- Job: glow as two headlamps in the nose of a toy tank.
- Datum: the toy's middle plane, and the lower edge of the two windows.
- Windows: from 24 to 36.3 mm on each side of the middle, 3.4 mm high, widening 0.6 degrees per side toward the front.
- The nose skin is 1.4 mm thick, square across the middle and swept back from 21.5 mm outward: 7 degrees below the windows, 5 degrees at their height. From about the windows' lower edge upward it also leans back, 34 degrees from upright.
- Each lamp has its own LED, 3 mm with a 3.8 mm collar, 4.2 mm long ahead of the collar. The leads run rearward.
- Behind the nose, the edge of the lower body comes up to 6.8 mm below the windows.
- It is put in from behind, and children poke at it from the front.
- 100,000 toys a year.

Two separate lenses would each need aligning and cementing. One bar with both lenses is a single piece to place, and the windows locate it. Amber polycarbonate passes the light and stands the poking.

The strap is 75.6 mm long, 3.4 mm high and 1.2 mm thick. It follows the inside of the nose and runs from 4.3 to 0.9 mm below the windows, so it clears the lower body and can't be seen. Its front face takes the cement.

A short bridge joins each lens to the strap. The lenses taper 0.6 degrees toward the front, against the taper of the windows, so they enter freely from behind. They end 0.3 mm behind the outer skin.

Behind each lens, 30 mm from the middle, a round socket takes the LED. Its hole is 4.4 mm deep and 3.06 mm at the bottom, a little wider at the mouth. Lenses and sockets all point forward, so the mould opens along the lamps.

The part in CadQuery (millimetres):

```python
"""Headlamp bar. X points forward and Z up from the ground; y = 0 is the toy's middle plane, and the windows' lower edge lies at z = 41.8."""

import math
import cadquery as cq

WALL = 1.4
DRAFT = 1
CORE_DRAFT = 0.6  # ribs, bosses and bores
LED_SEAT_D = 3.06  # takes a 3 mm T-1 lamp
NOSE_X = 130
DECK_LINE = [(85.5, 67.5), (127, 45.5)]  # x, z where the deck breaks
NOSE_PLAN = [(NOSE_X, 0), (NOSE_X, 21.5), (128, 38.6), (122, 53.5)]
NOSE_BEVEL = [((127, 0), (127, 21.5), 41.5), ((127, 21.5), (124.6, 38.6), 42), ((124.6, 38.6), (117.3, 53.5), 43)]
NOSE_RIM_Z = 29
HEADLAMP_Y, HEADLAMP_Z = (24, 36.3), (41.8, 45.2)
HEADLAMP_LED = (120, 30, 41.8)
LENS_FLANGE, LENS_BACK_X = 1.2, 123.2


def tan(degrees):
    return math.tan(math.radians(degrees))


def prism(y, z, start, end, draft=0):
    """A rectangle at x = start, drawn forward to end; its sides lean in by the draft."""
    origin = (start, sum(y) / 2, sum(z) / 2)
    return cq.Workplane("YZ", origin=origin).rect(y[1] - y[0], z[1] - z[0]).extrude(end - start, taper=draft)


def peg(d, root, tip, at):
    """A boss or core pin along X, d across at its tip."""
    length = abs(tip - root)
    direction = cq.Vector(math.copysign(1, tip - root), 0, 0)
    cone = cq.Solid.makeCone(d / 2 + length * tan(CORE_DRAFT), d / 2, length, cq.Vector(root, *at), direction)
    return cq.Workplane(obj=cone)


def walls(plan, z):
    """Facets on the edges of an anticlockwise plan at height z; they lean inward as they rise."""
    facets = []
    for a, b in zip(plan, plan[1:]):
        inward = cq.Vector(a[1] - b[1], b[0] - a[0], 0).normalized() * tan(DRAFT)
        facets.append(((*a, z), (*b, z), (cq.Vector(*a, z + 1) + inward).toTuple()))
    return facets


def faceted(facets, inside, inset=0):
    """The convex body round a point that facets of three corners enclose, each moved in by inset."""
    body = cq.Workplane("XY").box(500, 400, 400)
    for corners in facets:
        a, b, c = (cq.Vector(*corner) for corner in corners)
        normal = (b - a).cross(c - a).normalized()
        normal = normal * math.copysign(1, normal.dot(a - cq.Vector(*inside)))
        origin = a - normal * inset
        for side in (1, -1) if abs(normal.y) > 1e-6 else (1,):
            plane = cq.Plane(
                origin=(origin.x, side * origin.y, origin.z),
                normal=(normal.x, side * normal.y, normal.z),
            )
            body = body.cut(cq.Workplane(plane).rect(2000, 2000).extrude(1000))
    return body


def deck_z(x):
    (x0, z0), (x1, z1) = DECK_LINE
    return z0 + (z1 - z0) * (x - x0) / (x1 - x0)


def deck_body(inset):
    """The nose of the toy's upper body as a solid; with an inset, what lies that far under its skin."""
    bevels = []
    for (a, b, z), foot in zip(NOSE_BEVEL, NOSE_PLAN[1:]):
        bevels.append(((*a, deck_z(a[0])), (*b, deck_z(b[0])), (foot[0] - 0.2, foot[1], z + 1.5 * (foot[1] > 50))))
    (x0, z0), (x1, z1) = DECK_LINE
    deck = ((x0, 0, z0), (x0, 10, z0), (x1, 0, z1))
    return faceted([deck, *walls(NOSE_PLAN, NOSE_RIM_Z), *bevels], (0, 0, 50), inset)


def make_headlamp_bar():
    """Both headlamp lenses on one strap behind the nose."""
    x, y, z = HEADLAMP_LED
    under_wall = deck_body(WALL)
    under_flange = deck_body(WALL + LENS_FLANGE)

    strap_y = (-HEADLAMP_Y[1] - 1.5, HEADLAMP_Y[1] + 1.5)
    bar = prism(strap_y, (37.5, 40.9), 120, 135).intersect(under_wall).cut(under_flange)

    # the lens narrows toward the front
    window = prism(HEADLAMP_Y, HEADLAMP_Z, x, NOSE_X + 2, CORE_DRAFT).intersect(deck_body(0.3))
    bridge = prism(HEADLAMP_Y, (39.5, 43), x, 135, CORE_DRAFT).intersect(under_wall)
    behind = cq.Workplane("XY").box(LENS_BACK_X, 100, 60, centered=(False, True, False))
    lens = window.union(bridge).cut(under_flange).cut(behind)
    bar = bar.union(lens).union(lens.mirror("XZ"))

    for side in (1, -1):
        at = (side * y, z)
        bar = bar.union(peg(LED_SEAT_D + 2.2, 132, x, at).intersect(under_flange))
        bar = bar.cut(peg(LED_SEAT_D, x, x + 4.4, at))
    return bar


result = make_headlamp_bar()
```
